- Covers the service opening in the top of a robot's turning base. Through it a fitter reaches bolts, a cable clip and motor leads.
- Datum: the turning axis, y away from the shoulder.
- The seat is the milled top of a round barrel, 188 mm in diameter. On the shoulder's side a wall rises from it at y = −48.5.
- The opening is 154 mm wide and runs from y = −48 to y = 77.
- Five M4 threads lie on an 86 mm radius, at −22°, 35°, 90°, 145° and 202° from x.
- It turns with the arm, in a dusty room. It must keep out hands, tools and falling bits; it need not be watertight.
- It carries no load beyond a hand leaning on it.
- 200 a year.

A flat seat and almost no load call for a flat plate: 3 mm aluminium 5052, laser-cut, tumbled to blunt the edges, and painted. A moulded lid would need a tool and gain nothing here.

The outline follows the barrel, 186 mm across, with a straight side toward the shoulder. At the sides it overlaps the opening by 16 mm, which gives the screws their land. The two far corners reach about 3 mm beyond the barrel.

The straight side stops at y = −47, so that the lid drops in beside the wall with 1.5 mm to spare. The price is a slit: the opening runs 1 mm further than the lid. Fingers and screws stay out, but fine dust does not. The five holes are 4.5 mm for M4.

The model, in CadQuery:

```python
"""Turret lid."""

import math
import cadquery as cq

CLEAR = {2.5: 2.9, 3: 3.4, 4: 4.5, 5: 5.5, 6: 6.6, 8: 9, 10: 11, 12: 13.5, 16: 17.5}


def polar(r, angle):
    return r * math.cos(math.radians(angle)), r * math.sin(math.radians(angle))


LID_SCREWS = [polar(86, a) for a in (-22, 35, 90, 145, 202)]


def lid_outline(r, back):
    """The turret's hatch: round, with a straight side against the shoulder housing."""
    return [(-0.86 * r, back), (0.86 * r, back), (r, -8), (r, r), (-r, r), (-r, -8)]


lid = (
    cq.Workplane("XY")
    .polyline(lid_outline(93, -47))
    .close()
    .extrude(3)
    .edges("|Z except (<Y or >Y)")
    .fillet(60)
    .edges("|Z and <Y")
    .fillet(12)
    .edges("|Z and >Y")
    .fillet(93 - 10)
    .faces(">Z")
    .workplane(origin=(0, 0, 0))
    .pushPoints(LID_SCREWS)
    .hole(CLEAR[4])
)

result = lid
```
